A cross wall near each end of a pallet vehicle's frame, 240 a year, ties two side sills, two top rails and two caster girders together; each girder can push up with 5.8 kN, and a lifting lug at each top corner pulls with 4.5 kN, 23 mm outside the wall. From the vehicle's centreline and the floor, the covers leave 673 mm to each side and 398 mm of height, and the sills fill the outer 30 mm between 30 and 100 mm up. Each girder's web meets the wall 380 to 388 mm out, with flanges running outward to 600 mm at 195 to 203 mm up and to 460 mm at 365 to 373 mm up; a 76 x 60 mm cable bundle passes at 510 mm out and 345 mm up, a floor sensor needs M5 screws at ±70 mm and an earth strap an M6 screw at 250 mm, all 50 mm up.

All its neighbours meet it edge-on or end-on, so a flat plate is enough: 6 mm S355, laser-cut and welded. It fills the width and height the covers allow, and is notched at the foot to sit over and between the sills.

The windows are placed around the load paths. The large ones, 310 x 200 mm, end 335 mm from the centreline. The outer ones, 180 x 66 mm, begin at 420 mm. An 85 mm band of solid plate stays between them, and the girder's web lands on it. Both girder flanges also meet solid metal.

The cable windows are 80 x 64 mm with 15 mm corners, so a rubber edging fits round the bundle.

Between a girder and its side of the frame, the weakest upright section runs through the outer and cable windows. It keeps 238 mm of height, so 5.8 kN gives 5,800 / (238 x 6) = 4.1 MPa in shear. The thread for the earth strap is left bare of paint for contact.

The part in OpenSCAD (millimetres):

```openscad
// End bulkhead.

$fn = 96;

WIDTH = 1350;
BASE_TOP = 400;
SKIN = 2;
DECK_T = 2;
FRAME_X = WIDTH / 2 - SKIN;
FRAME_TOP = BASE_TOP - DECK_T;
SILL_W = 30;
SILL_H = 70;
SILL_TOP = 100;
BULK_T = 6;
// the cable lanes beside the top rails
LANE_X = 510;
LANE_Z = 345;
LANE = [80, 64, 15];  // width, height, corner radius
// windows that lighten the bulkheads
RELIEF_X = 180;
RELIEF_Z = 265;
RELIEF = [310, 200, 30];
SIDE_RELIEF_AT = [510, 256];
SIDE_RELIEF = [180, 66, 20];
TAPE_Z = 50;
TAPE_PITCH = 140;
STRAP_X = 250;
CLEAR_5 = 5.5;  // clearance hole for M5

function mirrored(half) =
    concat(half, [for (i = [len(half) - 1 : -1 : 0]) [-half[i][0], half[i][1]]]);

bulkhead_foot = [[FRAME_X - SILL_W, SILL_TOP - SILL_H], [FRAME_X - SILL_W, SILL_TOP]];

module holes(d, points) {
    for (p = points) translate(p) circle(d = d);
}

// Rectangles with round corners.
module window(size, points) {
    r = size[2];
    for (p = points)
        translate(p)
            offset(r = r)
                square([size[0] - 2 * r, size[1] - 2 * r], center = true);
}

linear_extrude(height = BULK_T)
    difference() {
        polygon(mirrored(concat(bulkhead_foot, [
            [FRAME_X, SILL_TOP],
            [FRAME_X, FRAME_TOP - 12],
            [FRAME_X - 12, FRAME_TOP]
        ])));
        window(LANE, mirrored([[LANE_X, LANE_Z]]));
        window(RELIEF, mirrored([[RELIEF_X, RELIEF_Z]]));
        window(SIDE_RELIEF, mirrored([SIDE_RELIEF_AT]));
        holes(CLEAR_5, mirrored([[TAPE_PITCH / 2, TAPE_Z]]));
        holes(6, [[STRAP_X, TAPE_Z]]);  // its thread is left bare, to earth the frame
    }
```
